A gear pair on a carriage deck runs under a folded sheet cover, 390 mm long and 245 mm high outside, with 6 mm radii on its top corners. This part closes the end that faces the shaft's bearing. The shaft's axis lies 157 mm above the deck at the middle of the cover's length, and an 80 mm boss on it reaches through this end. The cover has to come off upward with the shaft in place. Outside, a bearing stand 100 mm high and 230 mm long, its long edges rounded by 24 mm, stands 7 mm away; inside, the teeth turn 36 mm behind. Only the cover's own weight and an occasional knock load it. Eighty a year.

Since the cover lifts off over a fitted shaft, a round hole won't do. The plate has a slot open at the bottom, 90 mm wide, ending in a half circle about the shaft's axis. That leaves 5 mm round the upper half of the boss and 43 mm of sheet above the slot to tie the two legs together.

The outline repeats the cover's end, 390 × 245 mm with 6 mm corners, so the edges line up for welding. It is laser cut from 3 mm S235, stiff enough against knocks and thick enough to weld without burning through.

Below the boss the slot stays open. The bearing stand, 7 mm away, screens the lower 76 mm; above that its edge rounds away. Between the height of its top and the boss about 17 mm remains in the middle, more at the sides. A finger gets through, and the teeth turn 36 mm behind, where ISO 13857 asks for at least 120 mm behind an opening of over 12 mm. So this end alone doesn't guard the gears, and it can't be closed there and still lift off over the shaft.

The bearing stand's designer is therefore asked for a fixed screen, a 3 mm plate welded to the stand's face toward this end: 120 mm wide, from the deck up to the shaft's axis at 157 mm, with a half circle of 90 mm diameter about that axis cut from its top edge. The plate stands 4 mm clear of the cover, which still lifts off, and leaves a gap of about 6 mm round the boss, for which 20 mm to the teeth is enough. This end keeps its open slot, and the gears mustn't run until the plate is on the stand.

The model, in build123d:

```python
"""Guard inner side."""

from types import SimpleNamespace as Sizes
from build123d import *

PAD_Z = 480
COVER_T = 3
DECK_T = 8
DECK_Z = PAD_Z + DECK_T
PILLOW = Sizes(h=57.2, length=206, foot=60, bolts=159, g=21, body=38, bore=50, rim=62.5, ring=51.6, short=19, grub=42)  # UCP210
STAND = 100
SHAFT_Z = DECK_Z + STAND + PILLOW.h
BOSS_D = 80
GUARD_L = 390
GUARD_H = 245
length = GUARD_L
height = GUARD_H
notch = SHAFT_Z - DECK_Z
at = 0
short = 0

with BuildPart() as part:
    with BuildSketch() as end:
        Rectangle(length, height, align=(Align.CENTER, Align.MIN))
        fillet(end.vertices().group_by(Axis.Y)[-1], 2 * COVER_T)
        if notch:
            with Locations((at, 0)):
                SlotCenterToCenter(2 * notch, BOSS_D + 10, rotation=90, mode=Mode.SUBTRACT)
        if short:
            with Locations((length / 2, 0)):
                Rectangle(2 * short, 3 * height, mode=Mode.SUBTRACT)
    extrude(amount=COVER_T)

result = part.part
```
